Please design the mount that holds a servo gearbox upright over its pinion on a robot's carriage. Datum: the pinion's axis on the carriage's top face; the rack is toward -x and runs along y, z is up.

The gearbox has a 62 mm square flange, a 40 mm pilot and four M5 threads on a 68 circle, facing down. The pinion is 54 over its tips. Its lower end must be 5 above the carriage, which puts the flange face at z = 53. The rack's pitch line is at x = -25. The rack hangs under a sliding beam whose ledge fills z = 28 to 40 and reaches out to x = -27; above the ledge the beam's side is at x = -46.

The carriage is 25 mm aluminium. Tooth force peaks at 1,008 N along the rack, reversing all day, and the tooth play must be adjustable. 300 a year.

The gearbox's flange overlaps the moving ledge, so the mount is a bridge: closed behind the pinion, open toward the rack, with a roof that reaches over the ledge. The roof is 11.5 thick. Its underside is then at z = 41.5, 1.5 above the ledge; a thicker one would soon rub.

It is milled from a 6061-T6 block, 84 x 102 x 53, in two set-ups. One piece keeps the pilot bore square to the foot, which a bolted-up bracket would leave to its joints. The pocket clears the pinion's tips by 6 at the sides and 7 behind. Side walls of 18 and a rear wall of 14 carry the tooth force down.

Four M6 screws stand in the side walls, sunk 20 deep, and take about 250 N each from the tooth force, plus some 210 N from its twist, as it acts 40 mm beside their middle. Their 6.6 holes leave 0.3 each way to set the tooth play. The gearbox's M5 screws go in from below, so the drive is assembled on the bench first.

CAD program (build123d, mm):

```python
"""Motor stand. A bridge over the kick pinion, open toward the rack. The brief's datum lies at (141, -100, 63) here"""

import itertools
import math
from typing import NamedTuple
from build123d import *

X, Y, Z = Vector(1, 0, 0), Vector(0, 1, 0), Vector(0, 0, 1)
UP = (Align.CENTER, Align.CENTER, Align.MIN)


class Guide(NamedTuple):
    """A profile rail and its runner block."""
    rail_w: float
    rail_h: float
    waist: float
    screw: int
    sink: float
    height: float
    block_w: float
    block_l: float
    steel_l: float
    holes: tuple


class Servo(NamedTuple):
    """A servo motor and its planetary gearbox."""
    flange: float
    spigot: float
    circle: float
    shaft: float
    length: float
    screw: int
    gear_flange: float
    pilot: float
    gear_circle: float
    out_d: float
    hub: float
    key: float
    ratio: int
    brake: float = 0


CLEARANCE = {3: 3.4, 4: 4.5, 5: 5.5, 6: 6.6, 8: 9, 12: 13.5, 16: 17.5}
COUNTERBORE = {4: 8, 5: 10, 6: 11, 8: 15}
SUNK_HEAD = 2.24  # ISO 10642, times the thread
LEAD_IN = 0.5
GUIDE_20 = Guide(20, 17.5, 14.6, 5, 8.5, 30, 44, 77.5, 50.5, (36, 32))
GUIDE_15 = Guide(15, 15, 11, 4, 5.3, 28, 34, 61.4, 39.4, (26, 26))
KICK_SERVO = Servo(60, 50, 70, 14, 95, 5, 62, 40, 68, 16, 28, 5, ratio=7)
GEARBOX_NOSE = 20
MODULE = 2
RACK_SIDE = 24
TRAVERSE_TEETH, KICK_TEETH, WRIST_TEETH = 38, 25, 24
TRAVERSE_R, KICK_R, WRIST_R = (MODULE * teeth / 2 for teeth in (TRAVERSE_TEETH, KICK_TEETH, WRIST_TEETH))
PAD_H = 8
CARRIAGE_T = 25
CARRIAGE_BOTTOM = PAD_H + GUIDE_20.height
CARRIAGE_TOP = CARRIAGE_BOTTOM + CARRIAGE_T
KICK_RACK_X = 116
KICK_PINION_AT = (KICK_RACK_X + KICK_R, -100)
KICK_BOTTOM = CARRIAGE_TOP + GUIDE_15.height
STAND_TOP = KICK_BOTTOM - RACK_SIDE + 1 + KICK_SERVO.hub + GEARBOX_NOSE


def grid(xs, ys, zs):
    """All points of these coordinates; each is a number or a list."""
    return [Vector(p) for p in itertools.product(*(v if isinstance(v, (list, tuple)) else [v] for v in (xs, ys, zs)))]


def both(offset, middle=0):
    return middle - offset, middle + offset


def frame(origin, x_dir=X, z_dir=Z):
    return Plane(origin, x_dir, z_dir).location


def facing(points, way):
    return [Plane(p, z_dir=way).location for p in points]


def spot(place, *point):
    return (place * Pos(Vector(*point))).position


def heading(place, way):
    return spot(place, way) - place.position


class Screws(NamedTuple):
    """Screws of one size. seats: under their heads; out: the way their heads look; grip: from a seat to the tapped piece.

    Every screw goes in with medium thread locker.
    """
    head: str
    d: int
    length: int
    grip: float
    out: Vector
    seats: list

    def on(self, *places):
        return self._replace(out=heading(places[0], self.out), seats=[spot(place, p) for place in places for p in self.seats])

    def within(self, place):
        return self.on(place.inverse())

    @property
    def name(self):
        return f"{self.head} screw M{self.d}x{self.length}"

    @property
    def mouths(self):
        return [p - self.out * self.grip for p in self.seats]


def on_circle(d, z):
    return grid(both(d / 8 ** 0.5), both(d / 8 ** 0.5), z)


def gearbox_screws(servo):
    grip = 10 if servo.screw == 6 else 6
    return Screws("Cap", servo.screw, grip + 10, grip, -Z, on_circle(servo.gear_circle, -grip))


KICK_DRIVE = frame((*KICK_PINION_AT, STAND_TOP), Y)
STAND_SCREWS = Screws("Cap", 6, 45, 33, Z, grid((134, 178), both(42, KICK_PINION_AT[1]), CARRIAGE_TOP + 33))
HOLES = []  # the hole table of the piece that is being built


def rod(points, way, d, length, mode=Mode.ADD):
    with Locations(*facing(points, way)):
        Cylinder(d / 2, length, align=UP, mode=mode)


def hole(points, way, d, depth, **kind):
    rod(points, way, d, depth, Mode.SUBTRACT)
    HOLES.extend(dict(at=Vector(p), way=way, d=d, depth=depth, **kind) for p in points)


def funnel(points, way, d, depth):
    """A 90 degree countersink, d across."""
    with Locations(*facing(points, way)):
        Cone(d / 2, d / 2 - depth, depth, align=UP, mode=Mode.SUBTRACT)


def seat(points, way, d, depth, through=False):
    """A reamed or bored hole with a lead-in."""
    hole(points, way, d, depth, fit=True, through=through, sink=d + 2 * LEAD_IN)
    funnel(points, way, d + 2 * LEAD_IN, LEAD_IN)


def clear(screws, thickness=0):
    """Clearance holes for these screws, counterbored where the piece is thicker than their grip."""
    sunk = max(thickness - screws.grip, 0)
    tops = [p + screws.out * sunk for p in screws.seats]
    cone = SUNK_HEAD * screws.d if screws.head == "Countersunk" else 0
    hole(tops, -screws.out, CLEARANCE[screws.d], screws.grip + sunk, through=True, sink=cone)
    if sunk:
        hole(tops, -screws.out, COUNTERBORE[screws.d], sunk, flat=True)
    if cone:
        funnel(tops, -screws.out, cone, (cone - screws.d) / 2)


def across(axis, at):
    """The sketch plane square to an axis; its coordinates are the other two, in alphabetical order."""
    return {"x": Plane.YZ.offset(at), "y": Plane.XZ.offset(-at), "z": Plane.XY.offset(at)}[axis]


def shape(points):
    """A polygon; a third number rounds that corner."""
    area = sum(a[0] * b[1] - b[0] * a[1] for a, b in zip(points, [*points[1:], points[0]]))
    with BuildSketch() as sketch:
        Polygon(*[p[:2] for p in (points if area > 0 else points[::-1])], align=None)
        for radius in {p[2] for p in points if len(p) > 2 and p[2]}:
            corners = [p[:2] for p in points if p[2:] == (radius,)]
            fillet([v for v in sketch.vertices() if any(math.dist((v.X, v.Y), c) < 1e-4 for c in corners)], radius)
    return sketch.sketch


def oblong(us, vs, r=0):
    return [(us[0], vs[0], r), (us[1], vs[0], r), (us[1], vs[1], r), (us[0], vs[1], r)]


def prism(axis, span, points, mode=Mode.ADD):
    extrude(across(axis, min(span)) * shape(points), amount=abs(span[1] - span[0]), dir={"x": X, "y": Y, "z": Z}[axis], mode=mode)


STAND_ROOF = 11.5
STAND_HOLLOWS = [oblong((KICK_PINION_AT[0] + a, KICK_PINION_AT[0] + b), both(half, KICK_PINION_AT[1]), 11) for a, b, half in ((-50, -18, 66), (-50, 34, 33))]

x, y = KICK_PINION_AT
with BuildPart() as stand:
    prism("z", (CARRIAGE_TOP, STAND_TOP), oblong((x - 36, x + 48), both(51, y), 5))
    for hollow in STAND_HOLLOWS:
        prism("z", (CARRIAGE_TOP, STAND_TOP - STAND_ROOF), hollow, Mode.SUBTRACT)
    seat([KICK_DRIVE.position], -Z, KICK_SERVO.pilot, STAND_ROOF, through=True)
    clear(gearbox_screws(KICK_SERVO).on(KICK_DRIVE), STAND_ROOF)
    clear(STAND_SCREWS, STAND_TOP - CARRIAGE_TOP)

result = stand.part
```
